A robot's cables from its cabinet end under the pedestal's deck, and we need a box there to take them. Datum: the middle of the box's top, against the deck; x outward, y along the box.

The deck offers M6 threads at x ±103, y ±143. On the outer side come two size 24B connectors, each with a 36 × 112 cut-out, M4 screws on 32 × 130 and a 44 × 140 flange, and an air union with an M20 thread and a 24 mm hexagon. On the inner side the harness leaves through a rubber gland made for a 3 mm panel: a 76 mm hole with a flat 34 from its centre, centred at y 0, 58 below the deck.

Inside goes a 100 × 70 battery board, with holes at ±45 and ±30, on M3 standoffs, and a 6 mm² earth lead. Fitters must get at everything from below. IP54 once covered. 60 a year.

The gland needs 3 mm sheet, so the whole box is one 3 mm DC01 strip, bent to a channel with two lips that screw to the deck. Both ends stay open. A separate cover closes them and comes off downward, which gives the access asked for. At this volume laser and press brake need no tooling.

Dry lips would miss IP54 at the deck: the screws in each are 286 mm apart, and splashes and dust would get in between them. Each lip therefore gets a 3 mm bead of sealant along its whole 310 mm, between screws and wall, when the box is screwed up. At both ends the bead turns in across the rounded bend to the wall's inner face. It is laid thicker there, because the groove between bend and deck opens to 6 mm, and is wiped flush with the box's edge, where the cover's pad presses on it. It sets before the cover goes on. A box that is taken down needs new beads.

The foam pads in the cover's ends are 128.5 mm high and only just touch the deck, along 170 mm each. Their designer is asked to make them 2 mm taller, 130.5 mm, so that the deck squeezes them. IP54 depends on that too.

The connectors set the size. Two 140 mm flanges side by side, 10 mm apart, with 10 mm at each end, make 310 mm. The box is 130 deep, so the air union fits below the connectors. It is 170 wide between connectors and gland.

Three millimetres is thin for threads that are used often. Connectors, cover and earth lead therefore get holes for pressed-in nuts, M4, M5 and M6. Only the board's four standoffs screw straight into tapped M3 holes in the floor.

The box is too long for the tumbler, so its edges are dressed by hand before painting.

The model, in FreeCAD:

```python
"""Connector box."""

import FreeCAD as App
import Part
from FreeCAD import Vector

CLEARANCE = {3: 3.4, 4: 4.5, 5: 5.5, 6: 6.6, 8: 9, 10: 11, 12: 13.5, 16: 17.5, 20: 22}
BOX_LENGTH = 170
BOX_WIDTH = 310
BOX_HEIGHT = 130
BOX_LIP = 30
BOX_SHEET = 3
BOX_SCREWS = [(sx * (BOX_LENGTH / 2 + 18), sy * 143) for sx in (-1, 1) for sy in (-1, 1)]
SOCKET_Y, SOCKET_Z, SOCKET_CUT, SOCKET_SCREWS = 75, -58, (36, 112), (32, 130)  # size 24B rectangular connector
HARNESS_HOLE = 76
HARNESS_FLAT = 34
HARNESS_Z = -58
AIR_INLET = (-60, -105)
AIR_THREAD = 20
PANEL_PLAY = 0.5
COVER_SCREWS = [(0, -130), (0, 130)]
CLINCH_HOLE = {4: 5.4, 5: 6.4, 6: 8.7}
BOX_EARTH = (-40, -105)
BOARD_HOLES = [(sx * 45, sy * 30) for sx in (-1, 1) for sy in (-1, 1)]


def bore(d, place, points=((0, 0),)):
    """Holes through the sheet below z = 0 of that place, one at each point."""
    return [Part.makeCylinder(d / 2, BOX_SHEET, Vector(x, y, -BOX_SHEET)).transformed(place.toMatrix()) for x, y in points]


def bent_sheet():
    """The sheet with its lips, walls and floor; the bends' inside radius is the sheet's thickness."""
    wall, lip = BOX_LENGTH / 2, BOX_LENGTH / 2 + BOX_LIP
    inner = wall - BOX_SHEET
    points = [
        (lip, -BOX_SHEET), (wall, -BOX_SHEET), (wall, -BOX_HEIGHT),
        (-wall, -BOX_HEIGHT), (-wall, -BOX_SHEET), (-lip, -BOX_SHEET),
        (-lip, 0), (-inner, 0), (-inner, BOX_SHEET - BOX_HEIGHT),
        (inner, BOX_SHEET - BOX_HEIGHT), (inner, 0), (lip, 0),
    ]
    section = Part.makePolygon([Vector(x, -BOX_WIDTH / 2, z) for x, z in points + points[:1]])
    sheet = Part.Face(section).extrude(Vector(0, BOX_WIDTH, 0))
    for radius, levels in (
        (2 * BOX_SHEET, (0, -BOX_HEIGHT)),
        (BOX_SHEET, (-BOX_SHEET, BOX_SHEET - BOX_HEIGHT)),
    ):
        bends = [
            e for e in sheet.Edges
            if abs(e.Length - BOX_WIDTH) < 1e-4
            and abs(e.CenterOfMass.x) < wall + 1
            and any(abs(e.CenterOfMass.z - z) < 1e-4 for z in levels)
        ]
        sheet = sheet.makeFillet(radius, bends)
    return sheet


def socket_cutout():
    height, width = SOCKET_CUT
    block = Part.makeBox(height, width, BOX_SHEET, Vector(-height / 2, -width / 2, -BOX_SHEET))
    return block.makeFillet(2, [e for e in block.Edges if abs(e.Length - BOX_SHEET) < 1e-4])


def gland_neck():
    """It lies in a panel below z = 0; its flat keeps the gland from turning."""
    radius = HARNESS_HOLE / 2
    neck = Part.makeCylinder(radius, BOX_SHEET, Vector(0, 0, -BOX_SHEET))
    return neck.cut(Part.makeBox(radius, 4 * radius, 3 * BOX_SHEET, Vector(HARNESS_FLAT, -2 * radius, -2 * BOX_SHEET)))


HARNESS_PLACE = App.Placement(Vector(-BOX_LENGTH / 2, 0, HARNESS_Z), App.Rotation(Vector(0, 1, 0), -90))
SOCKET_HOLES = [(sx * SOCKET_SCREWS[0] / 2, sy * SOCKET_SCREWS[1] / 2) for sx in (-1, 1) for sy in (-1, 1)]
SOCKET_PLACES = [App.Placement(Vector(BOX_LENGTH / 2, side * SOCKET_Y, SOCKET_Z), App.Rotation(Vector(0, 1, 0), 90)) for side in (-1, 1)]
AIR_PLACE = App.Placement(Vector(BOX_LENGTH / 2, *AIR_INLET), App.Rotation(Vector(0, 1, 0), 90))
FLOOR_PLACE = App.Placement(Vector(0, 0, BOX_SHEET - BOX_HEIGHT), App.Rotation())

box = bent_sheet()
cuts = bore(CLEARANCE[6], App.Placement(), BOX_SCREWS)  # a bead of sealant runs between these and the wall
for place in SOCKET_PLACES:
    cuts.append(socket_cutout().transformed(place.toMatrix()))
    cuts += bore(CLINCH_HOLE[4], place, SOCKET_HOLES)
cuts.append(gland_neck().transformed(HARNESS_PLACE.toMatrix()))
cuts += bore(AIR_THREAD + PANEL_PLAY, AIR_PLACE)
cuts += bore(CLINCH_HOLE[6], FLOOR_PLACE, [BOX_EARTH])
cuts += bore(CLINCH_HOLE[5], FLOOR_PLACE, COVER_SCREWS)
cuts += bore(3, FLOOR_PLACE, BOARD_HOLES)  # tapped M3

result = box.cut(cuts)
Part.show(result)
```
